A 6 mm spring bolt slides along the edge of a cabinet door. It needs guiding, stopping and a way to stay drawn. Datum: the bolt's axis, and the plane where its spring pushes up with 5 to 10 N.

- The door's side fold is 12.5 mm from the axis. The face sheet's inner bend ends 6.5 mm in front of the axis, and the door's back edge is 6.5 mm behind it.
- The spring is 8.4 mm outside and 7 inside.
- A 3 mm cross pin is the bolt's handle. It reaches 17 mm from the axis, and its underside rests 1.5 mm above the datum plane.
- Stroke 11 mm, stopped both ways.
- Drawn and given a quarter turn away from the side fold, the bolt must stay 9 mm drawn when let go.
- Up to 45 N sideways from the bolt.
- Four a cabinet: 4,000 a year.

One folded strip of 1.5 mm steel does all three jobs. Its web is welded to the door's side fold, and two lugs with 6.6 mm holes guide the bolt.

The lugs stand 14 mm apart inside: the 3 mm handle plus 11 of stroke, so they are also the stops. The lower one is the spring's seat, as its hole is smaller than the spring's bore.

Beyond the bolt the lower lug turns up into a tab, 8.5 mm from the axis. Its top is 10 mm above the lug. A fully drawn handle passes over it with 1 mm to spare and drops into a notch, 4.5 wide and 1 deep, at 9 mm of draw. The spring keeps it there.

The strip is 13 wide, which just fits between the door's bend and its back edge.

It is laser-cut from mild steel, which welds well. The folds are too close together for ordinary brake tools, so each blank is formed round a mandrel in a bending jig on a hand press, and the mandrel is drawn out sideways. A multi-slide works from coil, and its tooling would not pay at 4,000 a year.

CAD program (FreeCAD, mm):

```python
"""Bolt bracket. The two lugs guide the bolt, and stop its handle at both ends of the stroke; the notched tab parks it."""

import FreeCAD as App
import Part
from FreeCAD import Vector

T, R = 1.5, 1.5  # thickness, inside bend radius
MID = T / 2
CORNER = 3
PIN_HOLE = 6.6
PIN_IN = 14
STROKE = 11
HANDLE_D = 3
LUG_W = 13
LUG_END = 7
PARK, PARK_X, NOTCH_W, NOTCH_H = 9, 8.5, 4.5, 1  # drawn and given a quarter turn, the handle parks in a notch

web, upper, tab = T + MID - PIN_IN, MID + T + HANDLE_D + STROKE, PARK_X + MID
section = [
    (tab + MID, T + PARK + NOTCH_H),
    (tab + MID, 0),
    (web - MID, 0),
    (web - MID, upper + MID),
    (LUG_END, upper + MID),
    (LUG_END, upper - MID),
    (web + MID, upper - MID),
    (web + MID, T),
    (tab - MID, T),
    (tab - MID, T + PARK + NOTCH_H),
]


def fillet_at(shape, radius, middles):
    """Fillet the edges that have their middles at the given (x, y, z) points."""
    points = [Vector(*m) for m in middles]
    edges = [e for e in shape.Edges if any(e.CenterOfMass.distanceToPoint(p) < 0.001 for p in points)]
    return shape.makeFillet(radius, edges)


outline = Part.makePolygon([Vector(x, -LUG_W / 2, z) for x, z in section + section[:1]])
bracket = Part.Face(outline).extrude(Vector(0, LUG_W, 0))

# bends, inside and outside
bracket = fillet_at(bracket, R, [(web + MID, 0, upper - MID), (web + MID, 0, T), (tab - MID, 0, T)])
bracket = fillet_at(bracket, R + T, [(web - MID, 0, upper + MID), (web - MID, 0, 0), (tab + MID, 0, 0)])

# corners of the upper lug and of the tab
bracket = fillet_at(bracket, CORNER, [(LUG_END, y, upper) for y in (-LUG_W / 2, LUG_W / 2)])
bracket = fillet_at(bracket, R, [(tab, y, T + PARK + NOTCH_H) for y in (-LUG_W / 2, LUG_W / 2)])

notch = Part.makeBox(T, NOTCH_W, NOTCH_H, Vector(tab - MID, -NOTCH_W / 2, T + PARK))
pin_hole = Part.makeCylinder(PIN_HOLE / 2, upper + T)

result = bracket.cut(notch).cut(pin_hole)
Part.show(result)
```
